- Lines the space between an oven cabinet's front and the hot chamber's mouth, so that nobody reaches insulation or wiring when the door is open.
- Datum: front face of the cabinet's front frame, on the chamber's axis. Depths run rearward, in mm.
- The front frame is 1.21 thick with an opening 293 square; this part joins on behind it.
- The chamber's mouth wears a rubber gasket 245 square outside, from depth 26 to 41. It runs at about 200 °C, and cabinet and chamber must not touch.
- The door carries a box 280 square that enters to depth 30.7. Its hinge pin stands 222 to the right of the axis and 5.5 in front of the datum.
- Insulation begins at depth 35.
- No load but knocks. Quantity: 600 a year.

This is a shallow pan with its walls pointing forward, laser-cut and folded from 1.21 mm DC01 steel. Floor and walls come from one sheet, so the only welds are those to the front frame, behind the opening where they don't show.

Its inside is 293 mm square, flush with the frame's opening, and leaves 6.5 mm round the door's box. The box needs some of that to swing: its far corner runs on a radius of √(362² + 36²) = 364 mm, which carries it 1.8 mm further out than where it rests.

The floor's front lies 33 mm deep. That is 2.3 mm behind the door's box, and its back just clears the insulation.

The mouth is 249 mm square, 2 mm clear of the gasket on every side. The chamber can then grow with heat without touching the cabinet, and the gap is too narrow for a finger. The pan is powder coated with the cabinet.

The part in CadQuery (millimetres):

```python
"""Recess pan. Its walls point forward, and are welded behind the front frame's opening.

z = 0 is the back of the floor, 34.21 behind the front frame's front face, and z points forward.
"""

import cadquery as cq

SHEET = 1.21
CORNER_GAP, CORNER_RELIEF = 0.2, 0.8
FRAME_X = 64
RECESS, RECESS_X, MOUTH = 293, 97, 249


def channel(plane, wide, deep, t):
    """Section of a U that opens toward the plane's +y. Its left leg tapers; the walls added in pan() fill it out."""
    x, bend = wide / 2, 2 * t
    return (
        cq.Workplane(plane)
        .moveTo(-x, deep)
        .lineTo(-x, bend)
        .tangentArcPoint((-x + bend, 0), relative=False)
        .lineTo(x - bend, 0)
        .tangentArcPoint((x, bend), relative=False)
        .lineTo(x, deep)
        .lineTo(x - t, deep)
        .lineTo(x - t, bend)
        .tangentArcPoint((x - bend, t), relative=False)
        .lineTo(-x + bend, t)
        .tangentArcPoint((-x + t, bend), relative=False)
        .close()
    )


def pan(length, width, depth, t, gap=CORNER_GAP):
    """A sheet on z = 0 with four walls folded up and closed corners with reliefs."""
    bend, short = 2 * t, 2 * (t + gap)
    part = cq.Workplane("XY")
    for plane, across, along, wall in (("XZ", length, width, width - short), ("YZ", width, length, length)):
        folds = channel(plane, across, depth, t).extrude(along / 2 - bend - CORNER_RELIEF, both=True)
        walls = (
            cq.Workplane(plane)
            .center(0, (depth + bend) / 2)
            .rarray(across - t, 1, 2, 1)
            .rect(t, depth - bend)
            .extrude(wall / 2, both=True)
        )
        part = part.union(folds).union(walls)
    return part


mouth = cq.Workplane("XY").rect(MOUTH, MOUTH).extrude(SHEET).edges("|Z").fillet(2)

result = pan(RECESS + 2 * SHEET, RECESS + 2 * SHEET, RECESS_X - FRAME_X, SHEET).cut(mouth)
```
